Design the cover that closes the back of a robot hand. It must come off for repairs while the hand stays on its arm and all tubes stay connected.

Datum: centre of the arm's 63 mm face, fingers toward -x, back toward +z. The lower half ends at z = 4, with a wall 3 mm thick whose inner 1.3 mm rises another 1.5 as a lip. M3 screws come up from below at (-61, 0) and (-17.5, ±17.5). Four finger bases, 11 mm wide, stand up to z = 6 in the front wall, which follows a 159 mm radius about (52, -36); they sit at 0, 10, 20 and 30°. Eight 3 mm air tubes and a flat cable arch over the knuckles and enter between the fingers. A hose block, 33 mm wide, reaches z = 8.5 in the side at (-56.5, 45.3), turned 15°; on each end it has an upright tongue, 1.5 mm long and 2 thick, that both halves hold in a groove. One M6 arm screw passes at z = 25 in a 9 mm sleeve, 10 long; a second, at z = -25, holds the lower half to the arm. Ten a year.

Repair without unplumbing decides the shape. Round holes for the tubes would thread the cover onto them, so I cut three slots between the fingers, 8 mm wide and 24 long, open at the front and down to the seam. The cover then lifts straight off. Their outer edges are rounded by 1 mm where tubes rub.

It also stops flush at the arm's face and takes no part in centring the hand, so once the upper M6 and the three M3 screws are out, nothing hooks it to the arm.

It is printed in PA12 powder, lying on its seam, with 3 mm walls like the half it meets. A rebate 1.5 wide and 1.7 deep in the wall takes the lip with 0.2 mm play. Notches close over the top 2 mm of the finger bases and hold them down. The M3 screws need threads that stand repeated opening, so their holes, 4 mm across and 5.2 deep, take heat-set inserts.

CAD program (build123d, mm):

```python
"""Back shell."""

import functools
import math
from build123d import *

FLANGE_D, FLANGE_T = 63, 10
BOLT_CIRCLE = 50
LIMITER_D = 9  # a steel sleeve under each screw's head keeps the preload off the nylon
RECESS_D = 31.5
SPIGOT_L = 3
NECK_W, NECK_H, NECK_R, NECK_BLEND = 50, 22, 5, 3
NECK_POCKET = (24, 16)
WALL = 3
SEAM_Z, BACK_Z, BELLY_Z, KNUCKLE_Z = 4, 16, -22, -11
HEEL_X, HEEL_R = -26, 18
BACK_LINE = ((-115, 15.6), (-75, BACK_Z), (-20, 14))  # x and height
BELLY_LINE = ((-115, -23), (-55, BELLY_Z), (-20, -18.5))
THUMB_SIDE = ((-115, -48), (HEEL_X, -44))
LITTLE_SIDE = ((HEEL_X, 39), (-70, 53.5), (-115, 55))
FAN_CENTRE, KNUCKLE_R, FAN_STEP = (52, -36), 159, 10
BELLY_SLOPE = ((147, KNUCKLE_Z), (126, -17.5), (98, -23))  # radius from the fan's centre, height
BACK_EDGE_R, BELLY_EDGE_R, KNUCKLE_EDGE_R = 7, 12, 2.5
SCOOP_CORNER, SCOOP_Z, SCOOP_R = (-60, -18), -14.2, 6
LIP_T, LIP_H = 1.3, 1.5
PLAY = 0.2  # on each side of a printed fit
LEAD_IN = 0.5
PALM_SCREW = (-61, 0)
NECK_SCREWS = ((-17.5, -17.5), (-17.5, 17.5))
BACK_POST_D = 8
INSERT_D = 4
INSERT_HOLE_L = 5.2
TUBE_SLOT_W, TUBE_SLOT_L, WAY_EDGE_R = 8, 24, 1
BASE_T = 3
FINGER_Z = -8
BASE_NECK_W = 11
BASE_H = 14
DIGITS = ("index", "middle", "ring", "little", "thumb")
FINGERS = DIGITS[:4]
PORT_BLOCK_AT, PORT_BLOCK_YAW = (-56.5, 45.3, 1), -15  # middle of its outer face
PORT_BLOCK, PORT_BLOCK_RIM, CHEEK_BEHIND, CHEEK_T = (33, 4, 15), 1.5, 5, 13
LOW = (Align.CENTER, Align.CENTER, Align.MIN)
FAR = 100
ALONG_X = Rot(0, 90, 0)
PORT_BLOCK_FRAME = Pos(PORT_BLOCK_AT) * Rot(0, 0, PORT_BLOCK_YAW)


def knuckle_frame(k):
    """The front of finger k's base plate; at k + 0.5, the gap beside it."""
    return Pos(*FAN_CENTRE, FINGER_Z) * Rot(0, 0, 180 - k * FAN_STEP) * Pos(KNUCKLE_R + BASE_T, 0, 0)


def on_bolt_circle(angle):
    """A place on the flange face; angle 0 is the top, and z points at the arm."""
    return Rot(angle, 0, 0) * Pos(0, 0, BOLT_CIRCLE / 2) * ALONG_X


@functools.cache
def palm_plan(inset):
    """The palm's outline at the seam."""
    with BuildSketch() as plan:
        with BuildLine():
            Polyline(LITTLE_SIDE[-1], *THUMB_SIDE, LITTLE_SIDE[0])
            ThreePointArc(*LITTLE_SIDE)
        make_face()
        fillet(plan.vertices().group_by(Axis.X)[-1], HEEL_R)
        with Locations(FAN_CENTRE):
            Circle(KNUCKLE_R, mode=Mode.INTERSECT)
        if inset:
            offset(amount=-inset, kind=Kind.INTERSECTION)
    return plan.sketch


@functools.cache
def palm_body(inset):
    """The palm's skin, or with an inset the room inside it."""
    from_fan = lambda p: math.dist((p.X, p.Y), FAN_CENTRE)
    with BuildPart() as body:
        extrude(palm_plan(inset), FAR, both=True)
        back, belly = [(x, z - inset) for x, z in BACK_LINE], [(x, z + inset) for x, z in BELLY_LINE]
        with BuildSketch(Plane.XZ):
            with BuildLine():
                ThreePointArc(*back)
                ThreePointArc(*belly)
                Line(back[0], belly[0])
                Line(back[-1], belly[-1])
            make_face()
        extrude(amount=FAR, both=True, mode=Mode.INTERSECT)
        fillet(body.faces().sort_by(Axis.Z)[-1].edges(), BACK_EDGE_R - inset)
        fillet([e for e in body.faces().sort_by(Axis.Z)[0].edges() if from_fan(e @ 0.5) < KNUCKLE_R - inset - 1], BELLY_EDGE_R - inset)
        # The belly rises toward the knuckles
        slope = [(r, z + inset) for r, z in BELLY_SLOPE]
        with BuildSketch(Plane((*FAN_CENTRE, 0), (1, 0, 0), (0, -1, 0))):
            with BuildLine():
                ThreePointArc(*slope)
                Polyline(slope[-1], (slope[-1][0], -FAR), (KNUCKLE_R + 5, -FAR), (KNUCKLE_R + 5, slope[0][1]), slope[0])
            make_face()
        revolve(axis=Axis((*FAN_CENTRE, 0), (0, 0, 1)), mode=Mode.SUBTRACT)
        if not inset:
            flat = body.faces().filter_by(Plane.XY)[0]
            fillet(flat.edges().sort_by(lambda e: from_fan(e @ 0.5))[-1], KNUCKLE_EDGE_R)
        # Scoop for the thumb
        with BuildSketch(Plane.XY.offset(SCOOP_Z + inset)):
            with Locations((SCOOP_CORNER[0] - inset, SCOOP_CORNER[1] + inset)):
                RectangleRounded(FAR, FAR, SCOOP_R + inset, align=(Align.MIN, Align.MAX))
        extrude(amount=-FAR, mode=Mode.SUBTRACT)
    return body.part


@functools.cache
def wrist_body():
    """Neck, flange and centring spigot."""
    with BuildPart() as wrist:
        with BuildSketch(Plane.YZ):
            Circle(FLANGE_D / 2)
        extrude(amount=-FLANGE_T)
        chamfer(wrist.edges().filter_by(GeomType.CIRCLE), LEAD_IN)
        with BuildSketch(Plane.YZ.offset(-FLANGE_T)):
            RectangleRounded(NECK_W, NECK_H, NECK_R)
        extrude(amount=HEEL_X - WALL / 2 + FLANGE_T)
        fillet(wrist.faces().filter_by(Plane.YZ).sort_by(Axis.X)[1].inner_wires()[0].edges(), NECK_BLEND)
        with BuildSketch(Plane.YZ):
            Circle(RECESS_D / 2 - PLAY)
        extrude(amount=SPIGOT_L)
        chamfer(wrist.edges().group_by(Axis.X)[-1], LEAD_IN)
        with Locations(on_bolt_circle(0), on_bolt_circle(180)):
            Hole(LIMITER_D / 2 + PLAY / 2, FLANGE_T)
    return wrist.part


def palm_half(keep):
    """The hollow palm and wrist on one side of the seam."""
    with BuildPart() as half:
        add(palm_body(0))
        add(wrist_body())
        add(palm_body(WALL), mode=Mode.SUBTRACT)
        split(bisect_by=Plane.XY.offset(SEAM_Z), keep=keep)
    return half.part


@functools.cache
def shell_openings():
    """What both shells leave free: the fingers' slots, the port block's seat and the pocket in the neck."""
    width, thick, high = PORT_BLOCK
    with BuildPart() as openings:
        with Locations(*[knuckle_frame(k) * Pos(-BASE_T - WALL / 2, 0, 0) for k in range(len(FINGERS))]):
            Box(WALL + 1, BASE_NECK_W + 2 * PLAY, BASE_H + PLAY, align=LOW)
        with Locations(PORT_BLOCK_FRAME):
            Box(width + 2 * PLAY, 2 * (CHEEK_T - CHEEK_BEHIND + 1), high + 2 * PLAY)
            with Locations((0, -thick / 2, 0)):
                Box(width + 2 * (PORT_BLOCK_RIM + PLAY), thick / 2 + 2 * PLAY, high + 2 * PLAY)
        with BuildSketch(Plane.YZ.offset(-FLANGE_T)):
            RectangleRounded(*NECK_POCKET, NECK_R - WALL)
        extrude(amount=HEEL_X - 2 * WALL + FLANGE_T)
    return openings.part


@functools.cache
def port_block_cheeks():
    """A frame behind the wall, grooved to hold the port block."""
    width, _, high = PORT_BLOCK
    with BuildPart() as cheeks:
        with Locations(PORT_BLOCK_FRAME * Pos(0, -CHEEK_BEHIND, 0)):
            Box(width + 2 * (PORT_BLOCK_RIM + WALL / 2), CHEEK_T, high + 2 * WALL, align=(Align.CENTER, Align.MIN, Align.CENTER))
        add(palm_body(WALL / 3), mode=Mode.INTERSECT)
    return cheeks.part


@functools.cache
def make_back_shell():
    with BuildPart() as fittings:
        add(port_block_cheeks())
        with Locations((*PALM_SCREW, SEAM_Z)):
            Cylinder(BACK_POST_D / 2, BACK_Z - SEAM_Z - WALL / 2, align=LOW)
        split(bisect_by=Plane.XY.offset(SEAM_Z), keep=Keep.TOP)
    with BuildPart() as shell:
        add(palm_half(Keep.TOP))
        # It has no share in the spigot, so it lifts off while the hand stays on the arm
        split(bisect_by=Plane.YZ, keep=Keep.BOTTOM)
        add(fittings.part)
        # Rebate for the lip
        with BuildSketch(Plane.XY.offset(SEAM_Z)):
            add(palm_plan(WALL - LIP_T - PLAY))
            add(palm_plan(WALL + PLAY), mode=Mode.SUBTRACT)
        extrude(amount=LIP_H + PLAY, mode=Mode.SUBTRACT)
        add(shell_openings(), mode=Mode.SUBTRACT)
        # Slots for the tubes and the index harness
        for k in range(len(FINGERS) - 1):
            with BuildSketch(Plane(knuckle_frame(k + 0.5) * Pos(-BASE_T, 0, 0))):
                SlotOverall(2 * TUBE_SLOT_L, TUBE_SLOT_W)
            extrude(amount=FAR, mode=Mode.SUBTRACT)
            fillet([e for e in shell.edges(Select.LAST) if all(palm_body(0).shell().distance_to(e @ t) < 0.01 for t in (0.25, 0.75)) and (e @ 0.5).Z > SEAM_Z + 0.1], WAY_EDGE_R)
        with Locations(*[(*at, SEAM_Z) for at in (PALM_SCREW, *NECK_SCREWS)]):
            Cylinder(INSERT_D / 2, INSERT_HOLE_L, align=LOW, mode=Mode.SUBTRACT)
    return shell.part


result = make_back_shell()
```
